- End contact for an AAA cell in a handheld tester. One of the pair touches the cell's plus nub; the other carries a coil spring of 0.45 mm wire and 4.6 mm inside diameter, which must stay centred.
- Datum: the cell's axis, with up towards the battery door.
- Plastic slot: floor 4 mm below the axis, mouth 5.5 mm above it. It is 9.5 mm wide at the floor and 9.7 mm at the mouth, and takes 0.4 mm sheet. Towards the cell it is open over 7 mm.
- The part is pushed in from above and must stay when cells are changed.
- The nub's end stands 0.7 mm from the sheet's face.
- A wire is soldered on below the floor, through a hole 2.7 mm wide in 2.4 mm of plastic.
- Load 3.2 N, 50 mA.
- 6,000 a year.

One shape can serve both ends. A flat-topped pip, 0.7 mm high, reaches the plus nub on one. On the other it centres the spring, whose round wire meets the slope just above the 4.4 mm base, with 0.23 mm a side. The pip's walls slope at 45°, so it stays a shallow emboss that 0.4 mm sheet can take.

I stamp it from mild steel strip and plate it with nickel for contact and soldering. The plate is 9.6 mm wide and 8.5 mm high, so 1.3 mm on each side is trapped behind the slot's edges.

A barb on each side stands out 0.25 mm. It slopes outward from its leading end to a sharp step, which bites if the part is pulled back.

The 2.4 mm tag passes the floor and stands out 2.4 mm beyond it, with a 1 mm hole for the wire.

The model, in build123d:

```python
"""Cell contact. Z is the cell's axis and points to the cell; +Y is up, towards the battery door."""

from build123d import *

CELL_X = 15
CONTACT_T, CONTACT_W, CONTACT_LOW, CONTACT_HIGH, LINK_LOW, PIP_D, PIP_H = 0.4, 9.6, -4, 4.5, 1, 3, 0.7
TAG_W = 2.4
TAG_L = 4.8
TAG_HOLE = 1
CONTACT_R = 0.4
TOOTH_OUT, TOOTH_FROM, TOOTH_TO = 0.25, -3, -1.5  # barbs that bite into the slots
ON_BASE = (Align.CENTER, Align.CENTER, Align.MIN)


def contact_blank(link):
    """The flat outline of a single contact with its solder tag, or of the link between the cells."""
    with BuildSketch() as blank:
        with Locations((0, CONTACT_HIGH)):
            Rectangle(*((2 * CELL_X, CONTACT_HIGH - LINK_LOW) if link else (TAG_W, CONTACT_HIGH - CONTACT_LOW + TAG_L)), align=(Align.CENTER, Align.MAX))
            with GridLocations(2 * CELL_X, 0, 1 + link, 1):
                Rectangle(CONTACT_W, CONTACT_HIGH - CONTACT_LOW, align=(Align.CENTER, Align.MAX))
        fillet(blank.vertices(), CONTACT_R)
        with GridLocations(2 * CELL_X, 0, 1 + link, 1):
            root, tip = CONTACT_W / 2, CONTACT_W / 2 + TOOTH_OUT
            Polygon((-root, TOOTH_FROM), (root, TOOTH_FROM), (tip, TOOTH_TO), (-tip, TOOTH_TO), align=None)
        if not link:
            with Locations((0, CONTACT_LOW - TAG_L + TAG_W / 2)):
                Circle(TAG_HOLE / 2, mode=Mode.SUBTRACT)
    return blank.sketch


blank = contact_blank(False)
places = [0]

with BuildPart() as sheet:
    extrude(blank, amount=CONTACT_T)
    for z, mode in ((CONTACT_T, Mode.ADD), (0, Mode.SUBTRACT)):
        with Locations(*[(x, 0, z) for x in places]):
            Cone(PIP_D / 2 + PIP_H, PIP_D / 2, PIP_H, align=ON_BASE, mode=mode)

result = sheet.part
```
